- Joins a hand wheel to the drive shaft of a fruit crusher, and lets the wheel be taken off for cleaning.
- Shaft: 16 mm stainless bar. It ends 38 mm in front of the wheel's front face. Its end can be machined to suit.
- Wheel: painted steel sheet, 2 mm thick, with a flat, unpainted middle at least 39 mm across. Its hole can be cut to any shape.
- Behind the wheel's front face there are 32 mm to a fixed guard.
- Torque: 10 N·m in work, 30 N·m in a jam, in both directions and without rattling.
- Splashed and hosed, but no contact with fruit.
- 3,000 a year.

The wheel is too thin to grip a shaft by itself, so the hub clamps it and slides on the shaft with a 16.03 mm bore. It is turned from 27 mm hexagon bar of free-cutting steel, then zinc plated, since it touches no fruit.

A 7 mm length of the hexagon remains as a shoulder in front of the wheel, and a spanner can hold it. Behind it an M22 x 1.5 tail, 18 mm long, passes through the wheel and takes a washer and a thin nut. At 110 N·m the nut clamps with about 25 kN. With friction of 0.15 at 12 mm radius that holds 45 N·m, more than a jam. Two flats, 19.6 mm apart, set the wheel's angle.

In front the hub is 24 mm across and reaches 32 mm. A radial M6 hole, 23 mm from the shoulder's back, takes a lock bolt that seats in a flat-bottomed recess in the shaft. In a jam it carries 30 / 0.008 = 3,750 N in shear, about 190 MPa.

The part in FreeCAD (millimetres):

```python
"""Hub."""

import math

import FreeCAD as App
import Part
from FreeCAD import Vector

HUB_AF = 27
HUB_HEX = 7
HUB_D = 24
HUB_L = 32
HUB_BORE = 16.03
HUB_THREAD = 22
HUB_TAIL = 18
HUB_FLATS = 19.6
LOCK_AT = 23

body = Part.makeCylinder(HUB_D / 2, HUB_L)
tail = Part.makeCylinder(HUB_THREAD / 2, HUB_TAIL, Vector(0, 0, -HUB_TAIL))
flats = [
    Part.makeBox(HUB_AF, HUB_AF, HUB_TAIL, Vector(x, -HUB_AF / 2, -HUB_TAIL))
    for x in (HUB_FLATS / 2, -HUB_FLATS / 2 - HUB_AF)
]
lock = Part.makeCylinder(3, HUB_D, Vector(0, 0, LOCK_AT), Vector(0, 1, 0))
bore = Part.makeCylinder(HUB_BORE / 2, HUB_TAIL + HUB_L, Vector(0, 0, -HUB_TAIL))

radius = HUB_AF / 2 / math.cos(math.pi / 6)
corners = [
    Vector(radius * math.cos(i * math.pi / 3), radius * math.sin(i * math.pi / 3), 0)
    for i in range(6)
]
hexagon = Part.Face(Part.makePolygon(corners + corners[:1]))

hub = hexagon.extrude(Vector(0, 0, HUB_HEX)).multiFuse([body, tail]).removeSplitter()
hub = hub.Solids[0]
ends = [
    e
    for e in hub.Edges
    if e.CenterOfMass.z > HUB_L - 0.01 or e.CenterOfMass.z < -HUB_TAIL + 0.01
]
hub = hub.makeChamfer(1, ends)
for tool in flats + [bore, lock]:
    hub = hub.cut(tool)

result = hub.removeSplitter()
Part.show(result)
```
